Inside a tractor's electrics box, cables cross from side to side between the front wall and the battery, and they must not sag or rub. Design the support they're tied to. Take the inside corner of floor and front wall as datum: the battery starts 77 mm back, and the box's rim closes the space 222 mm up. Heavy leads of 10 mm run on the wall side, and signal leads of up to 5 mm on the battery side, at many heights. Floor and wall are 3 mm steel, welded and then powder-coated. The machine shakes over rough ground all day. Two go in each box, 480 a year.

Leads at many heights call for an upright with a row of tie holes, and shaking calls for holding it at both ends. A strip of 3 mm S235, 20 mm wide, does this with one bend: it stands on the floor, rises 200 mm and folds back to the wall, where its end is welded. Laser and brake make it without tooling.

The upright's far face is 66 mm from the wall. The heavy leads fit behind it, and 11 mm remain before the battery, enough for 5 mm signal leads and their ties. Its top stays 22 mm under the rim.

Eight 6 mm holes at 24 mm pitch, from 11 to 179 mm above the floor, give every lead a tie point close to its own height. They leave 7 mm of steel on each side.

The model, in build123d:

```python
"""Front cable stay."""

from build123d import *

STAY_W = 20
STAY_T = 3
STAY_H = 200
STAY_REACH = (66, 62)
TIE_PITCH = 24


def near(shapes, *points):
    return [min(shapes, key=lambda s: (s.center() - Vector(p)).length) for p in points]


def polygon(points, plane=Plane.XY, rounds=None):
    """A closed outline on a plane; rounds gives a radius for some corners, by their number."""
    with BuildSketch() as outline:
        with BuildLine():
            Polyline(*points, close=True)
        make_face()
        for corner, radius in (rounds or {}).items():
            fillet(near(outline.vertices(), points[corner]), radius)
    face = outline.face()
    return plane * (face if face.normal_at().Z > 0 else -face)


def folded(points, thickness, plane):
    """The section of a folded sheet: points run anticlockwise along its outside, and the inside radius is one thickness."""
    path = [Vector(p) for p in points]
    lefts = [(b - a).normalized().rotate(Axis.Z, 90) for a, b in zip(path, path[1:])]
    inner = [p + (a + b) * (thickness / (1 + a.dot(b))) for p, a, b in zip(path, lefts[:1] + lefts, lefts + lefts[-1:])]
    bends = range(1, len(path) - 1)
    return polygon(path + inner[::-1], plane, {k: 2 * thickness for k in bends} | {-1 - k: thickness for k in bends})


def make_cable_stay(reach):
    """The leads that cross the box are tied to it. The origin is in the corner of floor and wall, and it reaches toward +y."""
    with BuildPart() as stay:
        extrude(folded([(reach, 0), (reach, STAY_H), (0, STAY_H)], STAY_T, Plane.YZ), STAY_W / 2, both=True)
        with Locations(Pos(0, 0, STAY_H / 2 - 5) * Rot(90, 0, 0)):
            with GridLocations(0, TIE_PITCH, 1, 8):
                Hole(3)
    return stay.part


result = [make_cable_stay(reach) for reach in list(STAY_REACH)[0:1]][0]
```
